- Left front part of a brace's waist belt. It runs from the belt's back part, round the left side and the belly, and closes over the right wing.
- Heights are above the hip axis.
- Back part: about 510 mm long, ends 95 mm behind the axis, from 134 to 262 mm high. The wing laps about 40 mm inside it, held by two hook patches, 38 mm long and 50 high, one above the other, the upper one's top at 253 mm. They are sewn to the back part, and their hooks face inward.
- At the side it passes inside the frame, within 177.5 mm of the body's middle.
- Right wing: about 410 mm long, set in the back part like the left one, ends 30 mm past the middle of the belly, from 134 to 227 mm high, with hook patches facing outward.
- Waists from 750 to 1,200 mm must close.
- It shares the brace's weight, about 33 N, with shoulder straps.
- Worn over clothes for hours, and washed.
- 500 a year.

Hooks meet this piece on its inner face in front and on its outer face at the rear, so both faces must grip them anywhere. I use 5 mm foam faced on both sides with loop fabric, which pads and fastens at once. A steel-rule die cuts it flat, and it bends round the wearer without shaping.

It is about 600 mm long. With the wings as set in this brief, some 245 mm laps over the right wing. The belt then measures 510 + 600 + 410 - 2 x 42 - 245 = 1,191 mm round the middle of the foam, which fits a waist of about 1,175 mm. One of 1,200 mm takes 25 mm of the front lap. The wings can't be set further out at the rear, where they only just cover the hook patches. For smaller waists both are set further round inside the back part, the left one further than the right, so that the front lap stays clear of the back part. At the smallest they reach 350 and 160 mm inside it, and their rear ends meet. They then measure 600 + 410 - 245 = 765 mm, which fits a waist of about 750 mm, and the lap just fits in the 765 - 510 = 255 mm that the back part leaves open.

Small waists show one fault. A wing is high enough for the upper rear patch only over its last 100 mm. Set in by more than about 60 mm, it leaves up to 253 - 227 = 26 mm of that patch's hooks bare against the clothes. The belt must come with two strips of loop tape, 38 mm long and 26 high, to press over them.

The lower edge runs level at 134 mm. The height follows the neighbours: 128 mm at the rear, to match the back part, 124 at the side, and 93 in front, to match the right wing. The change is spread over long curves, and the front corners have 16 mm radii so a sewn edge binding can follow them.

The part in CadQuery (millimetres):

```python
"""Left belt wing."""

import math
import cadquery as cq

FOAM = 5
HOOK_TAPE = (38, 50, 1.5)
BELT_HALF = 184
BELT_FRONT = 128
BELT_CORNERS = (56, 122)
BELT_BOTTOM, BELT_TOPS = 134, (227, 258, 280)  # front, side, back
WING_END = -137
FLAP_ANGLE = -69

OVERLAP = FOAM + HOOK_TAPE[2]  # from a flap to the layer under it
WING_HALF, BELT_SIDE_TOP = BELT_HALF - OVERLAP, BELT_TOPS[1] + 4
FLAP_WHEEL = (BELT_FRONT - BELT_CORNERS[1] - OVERLAP, BELT_CORNERS[1] - WING_HALF, BELT_CORNERS[1] + OVERLAP - FOAM / 2)
FLAP_WHEELS = [FLAP_WHEEL, (FLAP_WHEEL[0], WING_HALF - FOAM / 2 - FLAP_WHEEL[2], FLAP_WHEEL[2])]

# Distances along the middle line of the band, where it changes between straight and round
RADIUS = FLAP_WHEEL[2]
LEAD = 10
FRONT = LEAD + RADIUS * math.radians(-FLAP_ANGLE)
CORNER = FRONT + FLAP_WHEELS[1][1] - FLAP_WHEELS[0][1]
HIP = CORNER + RADIUS * math.pi / 2
END = HIP + FLAP_WHEEL[0] - WING_END


def spot(s, out=0):
    """The point (x, y) at distance s along the band, moved outward by out."""
    if s < FRONT:
        wheel, angle, run = FLAP_WHEELS[0], math.radians(FLAP_ANGLE) + max(s - LEAD, 0) / RADIUS, min(s - LEAD, 0)
    elif s < CORNER:
        wheel, angle, run = FLAP_WHEELS[0], 0, s - FRONT
    else:
        wheel, angle, run = FLAP_WHEELS[1], min((s - CORNER) / RADIUS, math.pi / 2), max(s - HIP, 0)
    x, y, radius = wheel
    return (
        x + (radius + out) * math.cos(angle) - run * math.sin(angle),
        y + (radius + out) * math.sin(angle) + run * math.cos(angle),
    )


def make_outline():
    """The flat outline of the wing: distance along the band, height."""
    front, side, _ = BELT_TOPS
    return (
        cq.Sketch()
        .polygon([
            (0, BELT_BOTTOM),
            (END, BELT_BOTTOM),
            (END, BELT_SIDE_TOP),
            (HIP + 40, side),
            (HIP, front),
            (0, front),
            (0, BELT_BOTTOM),
        ])
        .vertices(cq.selectors.BoxSelector((HIP - 1, front - 1, -1), (HIP + 41, side + 1, 1)))
        .fillet(50)
        .reset()
        .vertices("<X")
        .fillet(16)
        .reset()
        .vertices(">X")
        .fillet(8)
        .reset()
    )


def make_blank(past=3):
    """The bent band, larger than the outline by past all round."""
    half = FOAM / 2
    return (
        cq.Workplane("XY", origin=(0, 0, BELT_BOTTOM - past))
        .moveTo(*spot(-past, half))
        .lineTo(*spot(LEAD, half))
        .threePointArc(spot((LEAD + FRONT) / 2, half), spot(FRONT, half))
        .lineTo(*spot(CORNER, half))
        .threePointArc(spot((CORNER + HIP) / 2, half), spot(HIP, half))
        .lineTo(*spot(END + past, half))
        .lineTo(*spot(END + past, -half))
        .lineTo(*spot(HIP, -half))
        .threePointArc(spot((CORNER + HIP) / 2, -half), spot(CORNER, -half))
        .lineTo(*spot(FRONT, -half))
        .threePointArc(spot((LEAD + FRONT) / 2, -half), spot(LEAD, -half))
        .lineTo(*spot(-past, -half))
        .close()
        .extrude(BELT_SIDE_TOP - BELT_BOTTOM + 2 * past)
    )


def make_left_belt_wing():
    knife, step, reach = [], 6, FOAM / 2 + 0.12
    for edge in make_outline().edges().vals():
        steps = max(round(edge.Length() / step), 4)
        spots = [edge.positionAt(k / steps) for k in range(steps + 1)]
        rails = [
            cq.Edge.makeSpline(
                [cq.Vector(*spot(p.x, out), p.y) for p in spots],
                parameters=list(range(steps + 1)),
            )
            for out in (reach, -reach)
        ]
        knife.append(cq.Face.makeRuledSurface(*rails))
    pieces = make_blank().val().split(cq.Shell.makeShell(knife)).Solids()
    # The wing is the largest piece, the rest is the trimmed margin
    return cq.Workplane(obj=max(pieces, key=lambda solid: solid.Volume()))


result = make_left_belt_wing()
```
